- Last layer of insulation between a wrapped busbar stack and the earthed metal beside it, in a 690 V busway with two opposite square elbows.
- Datum: the run's centre line. The wrapped stack's face is 14.5 mm out and 57 mm high; the metal web is 15 mm out and 62 mm high.
- The elbows' corners are 500 mm apart on the centre line. This side is outside the first bend and inside the second.
- The web ends 391.5 mm from each corner. An earthed step, 21 mm out, follows it to 396.5 mm, and an earth plate stands 38.5 mm out.
- From 396 mm the outermost bar moves outward; by 432 mm its face is 28.5 mm out. It must not rub on the web's edge.
- The stack's heat passes through this layer, and the web squeezes it.
- 2,000 a year; bars at about 80 °C.

Only 0.5 mm is free between stack and web, and heat has to cross it. Polyester film 0.5 mm thick fills it without an air gap and stands the temperature.

A strip 57 mm high, the stack's own height, is cut from the roll and bent hot over a form, so that it lies in place by itself while the web is pressed on. To its middle, the bend is 14.25 mm in radius where the liner passes outside the elbow and 5.75 mm where it passes inside.

The ends need the most care, since the bar spreads there past bare metal edges. The film runs on beyond the web, turns outward at 394 mm on a 5 mm radius and ends at 410 mm, 14 mm further out. This flare stands between the spreading bar and the edges of web and step, and still stops well short of the earth plate.

CAD program (OpenSCAD, mm):

```openscad
// Liner.

$fn = 96;

OFFSET = 500;
CORNER = OFFSET / 2;
BARS = 4;
BAR_THICK = 6;
BAR_HIGH = 55;
FILM = 0.5;  // two layers of 0.25
WRAP = 0.5;  // two turns of 0.25 round the whole stack
LINER = 0.5;  // thickness
LINER_KNEE = 394;
LINER_END = 410;
LINER_FLARE = 14;
LINER_R = 5;
ELBOW_R = 10;  // to each bar's middle; with one radius the bars stand 3.9 apart in the elbows, which is room for their tape
STACK_PITCH = BAR_THICK + 2 * FILM;
STACK_HIGH = BAR_HIGH + 2 * (FILM + WRAP);
STACK_HALF = BARS / 2 * STACK_PITCH + WRAP + LINER;
OUTER_BAR = 1.5;

function reversed(list) = [for (i = [len(list) - 1 : -1 : 0]) list[i]];

// Corners and bend radii of a layer, from the near end to the far.
// ends: [along, left] of its points on each leg, outward.
// beside: how far it lies left of the bar whose elbows it follows.
function layer_path(left, ends, end_radius, beside) =
    let (
        near = [for (e = reversed(ends)) [-CORNER - e[1], -e[0]]],
        far = [for (e = ends) [CORNER - e[1], e[0]]],
        knees = [for (i = [1 : 1 : len(ends) - 1]) end_radius]
    )
    [
        concat(near, [[-CORNER - left, left], [CORNER - left, left]], far),
        concat(knees, [ELBOW_R + beside, ELBOW_R - beside], knees)
    ];

function liner_path() =
    let (left = STACK_HALF - LINER / 2)
    layer_path(left, [[LINER_KNEE, left], [LINER_END, left + LINER_FLARE]],
               LINER_R, left - OUTER_BAR * STACK_PITCH);

function heading(a, b) = atan2(b[1] - a[1], b[0] - a[0]);
function leftward(angle) = [-sin(angle), cos(angle)];

// Points of the bend at corner b, on a line that runs aside to the left of the path.
function bend(a, b, c, radius, aside) =
    let (
        start = heading(a, b),
        turn = heading(b, c) - start,
        side = sign(turn),
        setback = radius * tan(abs(turn) / 2),
        centre = b - setback * [cos(start), sin(start)] + side * radius * leftward(start),
        steps = ceil($fn * abs(turn) / 360)
    )
    [for (i = [0 : steps]) centre + (aside - side * radius) * leftward(start + turn * i / steps)];

// The whole path, shifted aside to the left.
function beside_path(corners, radii, aside) =
    let (last = len(corners) - 1)
    concat(
        [corners[0] + aside * leftward(heading(corners[0], corners[1]))],
        [for (i = [1 : last - 1])
            each bend(corners[i - 1], corners[i], corners[i + 1], radii[i - 1], aside)],
        [corners[last] + aside * leftward(heading(corners[last - 1], corners[last]))]
    );

// A strip on edge, led along a level path.
module swept(thick, high, corners, radii) {
    linear_extrude(height = high, center = true)
        polygon(concat(
            beside_path(corners, radii, -thick / 2),
            reversed(beside_path(corners, radii, thick / 2))
        ));
}

path = liner_path();
swept(LINER, STACK_HIGH, path[0], path[1]);
```
